Two small optical sensors on each shuttle look up at marks on the trolley overhead, 128 mm above the deck on which their supports stand; design that support, for 400 a year. The sensor is 30 mm tall, 28 wide and 13 thick, has two M3 threads 16 mm apart in its back, and looks out of its upper end, 8.5 mm from the back, up to 100 mm far. The upper part passes through a slot of 25 x 42 mm in the plastic cover, and the cover lifts off over it. The deck has two M4 threads, 18 mm apart, 16 mm to one side of the slot's centre. Hands and trolleys knock against the top, say with 50 N.

The support must be slim enough for the slot, yet protect a lens that points at whatever comes down on it.

I fold a C from 4 mm 5052 sheet, 34 mm wide, which leaves 4 mm each side in the slot. The foot turns toward the deck's threads. The web carries the sensor. The cap, 96 mm above the deck and so 32 mm under the trolley, covers the sensor's end and takes the knocks; the lens looks through an 8 mm hole in it.

A 50 N push at the top bends the web by 50 × 92 = 4.6 N m, or 51 MPa on a 34 x 4 section, and it leans 1 mm. A push toward the foot's end also bends the 23 mm of foot between web and screws, which adds 0.8 mm, so the top leans 1.8 mm. That is still inside the slot, which leaves 2.5 mm before the cap and 3.5 mm behind the web.

The sensor's holes and the window are drilled after folding, so hole and lens line up in spite of the bends' tolerance. Black paint keeps stray light down.

Square corners and sharp edges on the cap would cut the hands that knock against it. So I round its two free corners to 4 mm, and break the sheet's edges by 0.5 mm from the cap down both sides to the foot, all on the flat blank. The cap still covers the sensor, and reaches 1.8 mm past its corners.

The model, in build123d:

```python
"""Sensor mast. The deck's top lies at z = 282, the web's middle at x = 0 and the centre of the cover's slot at x = 7."""

import math
from build123d import *

DOWN = (Align.CENTER, Align.CENTER, Align.MAX)
CLEAR = {3: 3.4, 4: 4.5, 5: 5.5, 6: 6.6, 8: 9}  # ISO 273 medium


def tan(a):
    return math.tan(math.radians(a))


def grid(xs, ys):
    return [(x, y) for x in xs for y in ys]


def both(v, about=0):
    return (about - v, about + v)


WALL_TOP = 277
DECK_T = 5
DECK_TOP = WALL_TOP + DECK_T
MAST_W = 34
MAST_T = 4
MAST_TOP = 378
MAST_SENSOR_Z = 354
MAST_SENSOR_SCREWS = grid((0,), both(8, MAST_SENSOR_Z))
MAST_EYE_X = 10.5
MAST_EYE_D = 8
MAST_SCREWS = grid((23,), both(9))


def rounded(points, r, grow=0):
    """A polygon with round corners; r is one radius, or one for each corner."""
    with BuildSketch() as sketch:
        Polygon(*points, align=None)
        for point, radius in zip(points, r if isinstance(r, list) else [r] * len(points)):
            if radius:
                fillet(sketch.vertices().sort_by_distance(point)[0], radius)
        if grow:
            offset(amount=grow)
    return sketch.sketch


def bent(points, t, r):
    """The section of a sheet of thickness t, bent to inside radius r along a middle line."""
    ways = [(Vector(b) - Vector(a)).normalized() for a, b in zip(points, points[1:])]
    corners, radii = [], []
    for side in (1, -1):
        for p, a, b in list(zip(points, ways[:1] + ways, ways + ways[-1:]))[::side]:
            shift = Vector(-a.Y - b.Y, a.X + b.X) * (side * t / 2 / (1 + a.dot(b)))
            turn = a.cross(b).Z * side
            corners.append((p[0] + shift.X, p[1] + shift.Y))
            radii.append(0 if abs(turn) < 1e-6 else r if turn > 0 else r + t)
    return rounded(corners[::-1], radii[::-1])


def holes(points, d, plane, deep, sink=0, point=False):
    """Holes from a plane down into the part, with a 90 degree countersink or a drill's point."""
    with Locations(*[plane.location * Pos(*p) for p in points]):
        Cylinder(d / 2, deep, align=DOWN, mode=Mode.SUBTRACT)
        if sink:
            Cone(d / 2, sink / 2, (sink - d) / 2, align=DOWN, mode=Mode.SUBTRACT)
        if point:
            with Locations((0, 0, -deep)):
                Cone(0, d / 2, d / 2 / tan(70), align=DOWN, mode=Mode.SUBTRACT)


def level(z):
    return Plane.XY.offset(z)


foot, cap = DECK_TOP + MAST_T / 2, MAST_TOP - MAST_T / 2
with BuildPart() as mast:
    extrude(Plane.XZ * bent([(33, foot), (0, foot), (0, cap), (17, cap)], MAST_T, MAST_T), MAST_W / 2, both=True)
    fillet(mast.edges().filter_by(Axis.Z).group_by(Axis.Z)[-1], 4)  # the cap's free corners, where hands knock
    chamfer(mast.edges().filter_by(Axis.Y).group_by(Axis.X)[-2], 0.5)  # from the cap's end it runs on down both sides to the foot
    holes(MAST_SCREWS, CLEAR[4], level(DECK_TOP + MAST_T), MAST_T)
    holes(MAST_SENSOR_SCREWS, CLEAR[3], Plane.YZ.offset(MAST_T / 2), MAST_T)
    holes([(MAST_EYE_X, 0)], MAST_EYE_D, level(MAST_TOP), MAST_T)

result = mast.part
```
